Stackable plugs carry motor current, 1 A at most, in a building-block toy. Each plug holds four of these contacts in a row at 2.3 mm pitch. Heights are from the plug's underside. Below, the contact must grip a blade 0.8 mm thick that rises to 1.6 mm, with about 1 N on each side. Above, it must offer the next plug a blade of the same 0.8 mm, up to 1.6 mm over the plug's top face at 8.0 mm.

The plug's floor, from 2.0 to 3.4 mm, has a slot of 4.22 × 0.48 mm for each contact. The roof's inner face is at 6.8 mm, with a window 3.8 mm wide. A lead's core arrives at 4.1 mm. Children plug and unplug it often, and 720,000 contacts are used a year.

Fork, anchor and upper blade can all lie in one plane, so the contact is a flat blank with no bends: 0.5 mm phosphor bronze, stamped in one stroke and tinned.

Two prongs, 0.5 mm wide and 5.1 mm long, stand 0.6 mm apart where they touch the blade. The blade springs each by 0.1 mm: 3 × 110,000 × 0.0052 × 0.1 / 5.1³ = 1.3 N, at about 320 MPa. Their mouth opens to 1.6 mm to find the blade.

Outside the prongs two legs, 4.3 mm over both, press into the slot. Above them the contact widens to 4.6 mm. These shoulders rest on the floor, and the top edge stops 0.1 mm under the roof, so neither plugging nor pulling can shift it far. The upper blade is 0.8 mm wide.

That 1.3 N needs free prongs, and a slot 0.48 mm wide all along pinches them by 0.02 mm. The ABS between two slots, 1.82 mm thick, then presses with about 2,300 × 0.02 / 1.82 = 25 MPa, or 18 N on a prong's 0.5 × 1.4 mm. At a friction of 0.3 its two faces hold about 10 N, far more than the spring can overcome. Only the 1.2 mm below the floor is left to bend, so the prongs would grip far too hard or bend for good. So the designer of the plug's base is asked to widen the slot to 0.6 mm over its middle 2.8 mm. There the prongs, at most 2.6 mm over both, have 0.05 mm of room on each face; the legs, 3.2 mm apart inside, stay pressed. The real contact force must still be measured.

The part in build123d (millimetres):

```python
"""Plug contact. Flat, long along X, which is the height from the plug's underside: two prongs for the blade below, two legs whose shoulders are trapped between base and cap, and a blade for the next plug."""

from build123d import *

PLATE = 3.2
ROOF = 1.2
SEAT_H = PLATE - ROOF


def with_pegs(builder, pegs=()):
    """The finished solid, with the middles of the studs or pin ends that press into its neighbours."""
    solid = builder.part
    solid.pegs = list(pegs)
    return solid


def polygon(points, plane=Plane.XY):
    with BuildSketch(plane) as sketch:
        with BuildLine():
            Polyline(*points, close=True)
        make_face()
    return sketch.sketch


BLADE, FORK = (0.8, 1.2), 0.5  # thickness and width of a port's blade; thickness of a plug's fork
PLUG_HIGH = 8.0
FORK_GAP, FORK_ROOT, FORK_LEGS, FORK_WIDE = BLADE[0] - 0.2, 5.9, 4.3, 4.6
PLUG_FLOOR, FORK_TOP = PLATE + 0.2, PLUG_HIGH - ROOF - 0.1
PRONG = [(FORK_ROOT, 0.6), (1.5, 0.6), (0.9, FORK_GAP / 2), (0.7, FORK_GAP / 2), (0.2, 0.8), (0.2, 1.3), (0.9, 1.1), (FORK_ROOT, 1.1)]  # pinched in a slot 0.48 wide; free only once its middle 2.8 is widened to 0.6
FORK_LEG = [(FORK_ROOT, 1.6), (SEAT_H + 0.2, 1.6), (SEAT_H + 0.2, FORK_LEGS / 2), (PLUG_FLOOR, FORK_LEGS / 2), (PLUG_FLOOR, FORK_WIDE / 2), (FORK_TOP, FORK_WIDE / 2)]
FORK_HALF = PRONG + FORK_LEG + [(FORK_TOP, BLADE[0] / 2), (PLUG_HIGH + 1.6, BLADE[0] / 2)]

with BuildPart() as part:
    extrude(polygon(FORK_HALF + [(x, -y) for x, y in FORK_HALF[::-1]]), FORK, dir=(0, 0, 1))

result = with_pegs(part)
```
